- The runner on which one side of a 47 kg spraying quadcopter stands. 1000 a year.
- Datum: midway between the two legs of that side; the nose points to -y.
- Legs meet the skid at y = ±72. Their split clamps are 60 long and bored 22.225.
- A foam sleeve 160 long, 21.5 bore, is stretched on at each end, and a plug closes each end.
- The filler, on which people lean, is at y = -249.
- Folded arms swing past at y = -345.
- A level landing at 2 g puts 230 N on each sleeve, anywhere along it. On rough ground two of the machine's four sleeves may take it all.
- Stones, mud, fertiliser. Clamps must go on without drilling.

A plain round tube is all that the clamps, sleeves and plugs need. I saw it from drawn 6061-T6 and anodise it against fertiliser.

The clamps set the diameter at 22.225 mm, and the landing sets the wall. In a level landing the 230 N act at worst on the front tip, 233 mm ahead of the clamp: 54 N m. On two sleeves alone it doubles to 107 N m. A 1.2 mm wall has a section modulus of 395 mm³ and would see about 270 MPa, more than the 240 MPa that drawn 6061-T6 is sure to bear before it yields, so the front end might stay bent. The wall is therefore 1.65 mm. Its 511 mm³ bring the stress down to 210 MPa on two sleeves, and to 105 MPa in a level landing, for 44 g more a skid. The bore is 18.925 mm, 0.9 mm narrower than a 1.2 mm wall would leave, and I ask the plugs' designer to make them that much smaller. Clamps and foam stay as they are. The tube still has to be drop-tested.

The tube is 600 mm long, but not centred on the legs. It reaches 335 mm forward, well ahead of the filler, so leaning on the cap doesn't tip the machine onto its nose. The folded arms still pass with 10 mm to spare. Behind, it ends at 265 mm: the clamp ends at 102, and the foam needs the next 160.

There are no holes. They would weaken the tube where it bends most and let mud in.

The part in build123d (millimetres):

```python
"""Skid. z runs rearward along the tube; z = 0 is its front end, at the brief's y = -335."""

from build123d import *

SKID_Y = (-335, 265)
LEG_D = 22.225
SKID_WALL = 1.65  # bears a landing on two of the four sleeves


def outline(points, plane=Plane.XY):
    return plane * Face(Wire.make_polygon([(u, v, 0) for u, v in points]))


def turned(profile, axis=Axis.Z):
    """A profile of (radius, height) points, revolved about z or x."""
    return Solid.revolve(outline(profile if axis == Axis.Z else [(h, -r) for r, h in profile], Plane.XZ), 360, axis)


def ring(outer, inner, z0, z1):
    return turned([(inner / 2, z0), (outer / 2, z0), (outer / 2, z1), (inner / 2, z1)])


with BuildPart() as skid:
    add(ring(LEG_D, LEG_D - 2 * SKID_WALL, 0, SKID_Y[1] - SKID_Y[0]))

result = skid.part
```
